Two small lenses gather the light of a high-power LED, and we need the piece that holds them over it. Heights are from the top of the LED's board, on the optical axis.

The emitter is 3 x 3 mm and 0.8 mm high. Round it the board has a rim, 10 mm outside and 1 mm high, which can centre your part. Two M3 screws, 10.5 mm either side of the axis, go through your part and the board into a heat sink; they also clamp the board. The lenses are glass, 10 mm across and 4.3 mm thick, flat on one side. Their domes face each other 0.5 mm apart, and the lower flat face is at 4.3 mm. The domes have a 4.4 mm crown radius and a conic constant of -0.6.

Leads are soldered 16 mm off the axis, and a wheel turns 15.7 mm up. Much of the light misses the target and lands on this part as heat. 3,000 a year.

The part has to centre the glass, clamp the board and get rid of absorbed light. I turn it from 6061-T6 aluminium and anodise it black: the black takes up stray light, and the metal leads the heat down into the sink.

The foot is 27 mm across, which stays clear of the leads, and 5.5 mm high. It carries both screws and spreads their force over the board. Above it a 14 mm neck rises to 13.8 mm, 1.9 mm below the wheel.

A 10.2 mm bore from each end takes a lens; the lower one also fits over the LED's rim. Between them a 9 mm bore leaves a shoulder for each dome, at 6.09 and 11.61 mm. These heights follow from the dome's shape at 9 mm, with 0.1 mm for a bed of silicone.

The lenses go in from opposite ends, so neither has to pass the other's seat.

CAD program (FreeCAD, mm):

```python
"""Condenser holder. Black inside: it takes up the light that misses the target, and passes the heat to the sink."""

import FreeCAD as App
import Part
from FreeCAD import Vector
import math

M3_FREE = 3.4
FIN_PITCH = 3.5
EMITTER_H = 0.8
CONIC = -0.6
CONDENSER = (10, 4.3, 4.4)
CONDENSER_Z, CONDENSER_GAP, LENS_BED = EMITTER_H + 3.5, 0.5, 0.1
CONDENSER_TOP = CONDENSER_Z + 2 * CONDENSER[1] + CONDENSER_GAP
LED_SCREW_Y, HOLDER_D, HOLDER_FOOT, HOLDER_NECK, HOLDER_H = 3 * FIN_PITCH, 27, 5.5, 14, CONDENSER_TOP + 0.4
HOLDER_BORE, HOLDER_STOP = CONDENSER[0] + 0.2, CONDENSER[0] - 1


def seat_depth(glass, stop):
    """From a lens's flat face to the shoulder of that bore, on which its dome is bedded."""
    _, thickness, crown = glass
    return round(thickness - (stop / 2) ** 2 / (crown + math.sqrt(crown**2 - (1 + CONIC) * (stop / 2) ** 2)) + LENS_BED, 2)


HOLDER_SEATS = CONDENSER_Z + seat_depth(CONDENSER, HOLDER_STOP), CONDENSER_TOP - seat_depth(CONDENSER, HOLDER_STOP)

holder = Part.makeCylinder(HOLDER_D / 2, HOLDER_FOOT).fuse(Part.makeCylinder(HOLDER_NECK / 2, HOLDER_H))
holder = holder.cut(Part.makeCylinder(HOLDER_STOP / 2, HOLDER_H))
holder = holder.cut(Part.makeCylinder(HOLDER_BORE / 2, HOLDER_SEATS[0]))
holder = holder.cut(Part.makeCylinder(HOLDER_BORE / 2, HOLDER_H - HOLDER_SEATS[1], Vector(0, 0, HOLDER_SEATS[1])))
for y in (-LED_SCREW_Y, LED_SCREW_Y):
    holder = holder.cut(Part.makeCylinder(M3_FREE / 2, HOLDER_FOOT, Vector(0, y, 0)))

result = holder.removeSplitter()
Part.show(result)
```
